- One of three equal slices, side by side, that stop a robot's lower arm at the rear end of its swing.
- Seat: a flat on an iron casting, 64 mm long in the direction of the slope; the three slices together cover 60 mm across it.
- Datum: the point of the seat under the middle of the slices, 28 mm from the end toward which the arm's face rises. When the arm arrives, its flat face stands 30 mm above the datum and rises at 24° along the seat.
- Load: the drive can press with 30 kN on the three, so about 10 kN on each; a runaway arm hits harder.
- It should give well before it goes solid, and spring back.
- Workshop air, some oil and spatter.
- 900 a year.

The arm should land on the whole surface at once, so the slice is a wedge: 54 mm long, 17.5 mm high at one end and 42 at the other. That is a slope of 24.4° and nearly 30 mm of height in the middle. A plain block would be hit on one edge and tear there.

Urethane rubber of 90 Shore A carries the load. The slope is 59 mm long and the slice 20 mm thick, so 10 kN presses with about 8 MPa. In a crash I expect it to give some 15 mm, half its middle height; that is still to be tested.

The profile is cut by water jet from 20 mm sheet, which needs no mould. A laser would char urethane this thick and give off poisonous fumes. The two upper corners are rounded by 2 mm so that they don't start to crack. The underside is left plain for glue, and a worn slice is cut off and replaced.

CAD program (FreeCAD, mm):

```python
"""Shoulder buffer. One of three layers of the rear stop of the lower arm, which the stretched arm can reach at speed. The arm's face meets its slope flat, and it is expected to give 15 in a crash.
Drawn on its side: Y points up from the seat and Z across it; the origin is the middle of a long edge of the underside."""

import FreeCAD as App
import Part
from FreeCAD import Vector

STOP_BUFFER = (54, 17.5, 42, 20)

length, front, rear, thick = STOP_BUFFER
outline = Part.makePolygon([
    Vector(-length / 2, 0, 0),
    Vector(length / 2, 0, 0),
    Vector(length / 2, rear, 0),
    Vector(-length / 2, front, 0),
    Vector(-length / 2, 0, 0),
])
buffer = Part.Face(outline).extrude(Vector(0, 0, thick))

# The two upper corners, along Z
corners = [e for e in buffer.Edges
           if abs(e.CenterOfMass.z - thick / 2) < 1e-6 and e.CenterOfMass.y > front / 2]
buffer = buffer.makeFillet(2, corners)

result = buffer
Part.show(result)
```
